This part holds a spring-loaded needle packing in the front wall of a notch across a spray gun's body. Measured into the wall from its face, the hole is tapped M9x0.5 for 4 mm, bored 8.5 mm to a depth of 4.8 mm, and ends in a 118° conical floor. The packing and its cup, both 5.4 mm across, sit on the middle of the floor and must slide freely in your part; the packing touches the floor out to 3.8 mm. The cup's rear face is 2.5 mm deep. A spring 5.2 mm across, 9.2 mm long when free, bears on it and must be held at 7 mm, where it gives 40 N. However hard the fitter tightens, the packing must feel the spring alone.

A 2 mm needle passes through. The notch's floor is 5 mm below the axis, and only 11 mm is free between the wall and a screw head opposite. Paint and solvent; 1,500 a year.

To keep the fitter's torque off the packing, the gland needs its own stop. Its nose, 7.5 mm across, seats on the outer part of the conical floor, 5.1 mm deep. Packing and cup slide in a 5.5 mm pocket inside it.

The pocket is 9.6 mm deep, which puts its end 7 mm behind the cup. It also swallows the free 9.2 mm spring, so gland and spring go in together. A 1 mm end wall with a 2.5 mm hole carries the spring and passes the needle.

The whole gland is 10.6 mm long and just slips into the 11 mm gap before it moves forward into its thread. A 7 mm hexagon, 3 mm long, takes a spanner in the notch and clears the floor below. The thinnest wall is 0.65 mm, at the neck before the hexagon; 40 N on its 12.6 mm² is 3 MPa. The spanner's torque loads it far more: 2 Nm gives 57 MPa in shear, and at about 4 Nm the neck yields, at some 120 MPa. So the gland must be tightened with 2 Nm and no more. It is turned from stainless steel, with milled flats, and passivated for the solvents.

CAD program (FreeCAD, mm):

```python
"""Packing gland.

The solid starts at its nose, x = 0, and its hexagon is at the +x end.
Names ending in _X are stations along the gun: the wall's face is at 50, and depth into the wall counts down from there.
"""

import FreeCAD as App
import Part
from FreeCAD import Vector
from math import cos, radians, sin, tan


def point(d, angle=118):
    """Length of a drill's point."""
    return d / 2 / tan(radians(angle / 2))


M9_FINE_D, M9_FINE_PITCH = 9, 0.5
M9_FINE_CORE = M9_FINE_D - M9_FINE_PITCH  # tapping drill
M9_FINE_NECK = M9_FINE_D - 1.4 * M9_FINE_PITCH  # plain part ahead of the thread, and small end of the thread's chamfers
BREAK = 0.2  # broken edge
PLAY = 0.05  # keeps the chamfering outline clear of the hexagon's corners
CLEAR = 0.1  # plain clearance holes
PASSAGE_D = 2.5
POCKET_X = 45.2
PACKING_D = 5.4
PACKING_L = 3.3
PACKING_X = POCKET_X - point(M9_FINE_CORE - PASSAGE_D)
CUP_X = PACKING_X + PACKING_L
CUP_T = 0.8
GLAND_NOSE_D, GLAND_THREAD_X, GLAND_POCKET = 7.5, 46.8, PACKING_D + CLEAR
GLAND_X = POCKET_X - point(M9_FINE_CORE - GLAND_NOSE_D)
GLAND_NECK_X, GLAND_HEX_X, GLAND_END_X, GLAND_NECK_D, GLAND_AF = 51.6, 52.5, 55.5, 6.8, 7
PACKING_SPRING_FITTED = 7  # 40 N
PACKING_SPRING_X = CUP_X + CUP_T


def turned(*outline):
    """Revolves an outline of (x, diameter) points about the x axis."""
    points = [Vector(x, d / 2, 0) for x, d in outline]
    start, end = Vector(points[0].x, 0, 0), Vector(points[-1].x, 0, 0)
    profile = Part.Face(Part.makePolygon([start, *points, end, start]))
    return profile.revolve(Vector(0, 0, 0), Vector(1, 0, 0), 360)


def hexagon(af, x0, x1):
    """A hexagon whose corners are chamfered at 30 degrees at both ends."""
    across_corners = af / cos(radians(30))
    corners, face = across_corners + PLAY, af - BREAK
    slope = (corners - face) / 2 * tan(radians(30))
    r = across_corners / 2
    points = [Vector(x0, r * cos(radians(a)), r * sin(radians(a))) for a in range(0, 360, 60)]
    prism = Part.Face(Part.makePolygon(points + points[:1])).extrude(Vector(x1 - x0, 0, 0))
    return prism.common(turned((x0, face), (x0 + slope, corners), (x1 - slope, corners), (x1, face)))


thread_x, neck_x, hex_x, end = (x - GLAND_X for x in (GLAND_THREAD_X, GLAND_NECK_X, GLAND_HEX_X, GLAND_END_X))
lead = (M9_FINE_D - M9_FINE_NECK) / 2
pocket_end = PACKING_SPRING_X + PACKING_SPRING_FITTED - GLAND_X

# its nose seats on the conical floor of the hole in the wall; packing and cup slide in the gland, loaded by the spring alone
gland = turned(
    (0, GLAND_NOSE_D),
    (point(M9_FINE_NECK - GLAND_NOSE_D), M9_FINE_NECK),
    (thread_x, M9_FINE_NECK),
    (thread_x + lead, M9_FINE_D),
    (neck_x - lead, M9_FINE_D),
    (neck_x, M9_FINE_NECK),
    (neck_x, GLAND_NECK_D),
    (hex_x, GLAND_NECK_D),
)
gland = gland.fuse(hexagon(GLAND_AF, hex_x, end))
gland = gland.cut(
    turned(
        (0, GLAND_POCKET + 2 * BREAK),
        (BREAK, GLAND_POCKET),
        (pocket_end, GLAND_POCKET),
        (pocket_end, PASSAGE_D),
        (end, PASSAGE_D),
    )
)

result = gland
Part.show(result)
```
